Plan sizes are from the tool axis, in X and Y.

- Job: top of the lower sheet cover on a robot's drilling head. It also bears the upper cover.
- Lower cover's walls, 1.5 thick: outside from X 72 to 356 and Y −247 to 295. Corner radii are 26.5 at Y −247 and 3 at Y 295. The side at X 72 is open between Y ±151.
- Frame column in that gap: front at X 95, sides at Y ±149.5. On the −Y side its cover runs on to X 114. The lower cover goes on from below, past screw heads on the column's front: 8 high at Y ±138 and 6 high at Y 70.
- Passing up through the roof: slide rail X 95 to 128, Y −130 to −30; slide plate X 143 to 181, Y −205 to −35, but only to X 155 between Y −60 and −35; spindle 120 square about (215, −135); the feed motor's two cables, 7.2 and 5.5 thick, in one braided sleeve, clipped at (162, −24) 66 below the roof.
- Upper cover: outside X 114 to 352, Y −243 to −24. Two brackets, feet 28 deep, stand inside its walls at Y −243 and X 352.
- Conduit gland M32 at (165, 60).
- Swarf, vibration. 200 a year.

This is a flat blank with no bends, laser-cut from the same 1.5 mm DC01 as the walls, so that both melt evenly when welded. It is powder coated together with them. The outer edge follows the walls and their corner radii, which leaves an outside seam all round.

The opening is the real choice. It reaches from the column to X 318 and from Y −211 to −28. The slide plate passes with 6 mm on one side and 7 on the other. Outside it, strips remain under the upper cover's walls, 32 mm wide at Y −243 and 34 at X 352. Those are just enough for the brackets' 28 mm feet, which are welded on.

Beside the rail the edge keeps 10 mm off the column's front, which lets the 8 mm screw heads pass. From Y −24 to 151 this gap lies outside the upper cover, and swarf would fall in through it. The head still lacks a seal there. So the column's designer is asked for a strip of closed-cell foam, 12 mm thick, 20 high and 175 long, to be glued to the column's front once the cover is on. The roof's edge squeezes it by 2 mm but isn't glued to it, so that the cover still comes off. All four inner corners, three round the spindle and one by the column at (105, 151), have 6 mm radii against cracks from vibration. The edge at Y −28 is bare where the feed motor's cables come up past it, and would in time chafe through their braid. The upper cover's wall stands within 4 mm of this edge, too near for a push-on guard. So the harness's designer is asked for a plastic spiral wrap over the braid, 1.5 mm thick and 100 long, from the cables' clip upward. With it they are about 17 mm thick, and pass in front of the slide plate's thin side, where 32 mm are free. A 32.5 mm hole takes the conduit's gland on the wide, closed part.

CAD program (build123d, mm):

```python
"""Spindle cover roof. X and Y are from the tool axis; Z is up from the centre of the robot's wrist, so the roof's top is at -652."""

import math
from dataclasses import dataclass
from build123d import *

PITCH = {3: 0.5, 4: 0.7, 5: 0.8, 6: 1, 8: 1.25, 10: 1.5, 12: 1.75, 16: 2, 20: 2.5}  # ISO 261 coarse
CLEAR = {3: 3.4, 4: 4.5, 5: 5.5, 6: 6.6, 8: 9, 10: 11, 12: 13.5, 16: 17.5, 20: 22}  # ISO 273 medium


def way(name):
    """The unit vector of "+X", "-Y" and so on."""
    return Vector(*[(-1 if name[0] == "-" else 1) * (k == name[-1]) for k in "XYZ"])


def spot(axis, level, u=0, v=0):
    """The point at a level along an axis; u and v are the other two coordinates, in the order x, y, z."""
    return Vector({"X": (level, u, v), "Y": (u, level, v), "Z": (u, v, level)}[axis[-1]])


def facing(out, level, at=(0, 0), x=None):
    """The place whose z points along out."""
    return Plane(spot(out, level, *at), x_dir=way(x or ("+Y" if out[-1] == "X" else "+X")), z_dir=way(out)).location


def polar(r, angle, centre=(0, 0)):
    return centre[0] + r * math.cos(math.radians(angle)), centre[1] + r * math.sin(math.radians(angle))


def ring(count, circle, start=0, centre=(0, 0)):
    return tuple(polar(circle / 2, start + 360 * k / count, centre) for k in range(count))


def grid(us, vs):
    return tuple((u, v) for u in us for v in vs)


def both(size):
    return -size, size


@dataclass(frozen=True)
class Holes:
    """A pattern of like holes in the face that looks along out. A tapped hole's depth is that of its thread."""

    out: str
    level: float
    spots: tuple
    d: float
    depth: float
    kind: str = "drilled"
    through: bool = True
    seat: tuple = (0, 0)  # counterbore: diameter, depth
    fine: float = 0

    @property
    def pitch(self):
        return self.fine or PITCH[self.d]

    @property
    def core(self):
        return round(self.d - self.pitch + 0.001, 1)

    def places(self, lift=0):
        return [facing(self.out, self.level, at) * Pos(0, 0, lift) for at in self.spots]


def clear(out, level, spots, size, depth, seat=(0, 0)):
    return Holes(out, level, spots, CLEAR[size], depth, seat=seat)


@dataclass(frozen=True)
class Conduit:
    """A corrugated conduit by its nominal bore, with the sizes of its holder and its gland."""

    size: int
    outside: float
    high: float  # of its axis over the holder's foot
    span: float  # of the holder's screws
    thread: int
    flats: tuple  # of gland and lock nut

    @property
    def bolts(self):
        return clear("+Z", HOLDER_FOOT, grid((0,), both(self.span / 2)), 6, HOLDER_FOOT)

    @property
    def gland_hole(self):
        return self.thread + 0.5

    def spots(self, at, heading):
        return ring(2, self.span, heading + 90, at)


DRESS_CONDUIT = Conduit(23, 28.5, 26, 56, 32, (38, 41))
HOLDER_FOOT = 6
PLATE, COVER_SHEET = 20, 1.5
HEAD_HALF = 148
SPINE_X = (75, 75 + PLATE)
LOWER_BOX = ((72, 356), (-247, 295), (-993, -652))
UPPER_BOX = ((114, 352), (-243, -24), (-652, -268))
COVER_BEND = 25  # inside radius of both covers' corners at their -Y side
COLUMN_GAP, HEAD_GLAND = HEAD_HALF + 3, (165, 60)


def outline(corners):
    """A sketch through (u, v) or (u, v, radius) corners."""
    with BuildSketch(mode=Mode.PRIVATE) as sketch:
        turning = sum(a[0] * b[1] - a[1] * b[0] for a, b in zip(corners, [*corners[1:], corners[0]]))
        Polygon(*[c[:2] for c in (corners if turning > 0 else corners[::-1])], align=None)
        for u, v, radius in [c for c in corners if len(c) > 2]:
            fillet(sketch.vertices().sort_by_distance((u, v, 0))[0], radius)
    return sketch.sketch


def prism(sketch, axis, span, mode=Mode.ADD):
    """Extrudes a sketch between two levels of an axis."""
    plane = {"X": Plane.YZ.offset(span[0]), "Y": Plane.XZ.offset(-span[0]), "Z": Plane.XY.offset(span[0])}[axis]
    return extrude(plane * sketch, span[1] - span[0], dir=way(axis), mode=mode)


def boss(d, axis, span, at=(0, 0), mode=Mode.ADD):
    return add(Solid.make_cylinder(d / 2, abs(span[1] - span[0]), Plane(facing(axis, min(span), at))), mode=mode)


def bore(d, axis, span, at=(0, 0)):
    return boss(d, axis, span, at, Mode.SUBTRACT)


(left, right), (front, back), (_, top) = LOWER_BOX
(near, far), (fore, aft), _ = UPPER_BOX
# The 10 mm in front of the column let its screw heads pass; a foam strip on the column, still to be added there, is to close them
opening = [(SPINE_X[1] + 10, COLUMN_GAP, 6), (SPINE_X[1] + 10, aft - 4), (far - 34, aft - 4, 6), (far - 34, fore + 32, 6), (near + 3, fore + 32, 6), (near + 3, -COLUMN_GAP)]
with BuildPart() as roof:
    prism(outline([(left, -COLUMN_GAP), (left, front, COVER_BEND + COVER_SHEET), (right, front, COVER_BEND + COVER_SHEET), (right, back, 3), (left, back, 3), (left, COLUMN_GAP), *opening]), "Z", (top - COVER_SHEET, top))
    bore(DRESS_CONDUIT.gland_hole, "Z", (top - COVER_SHEET, top), HEAD_GLAND)

result = roof.part
```
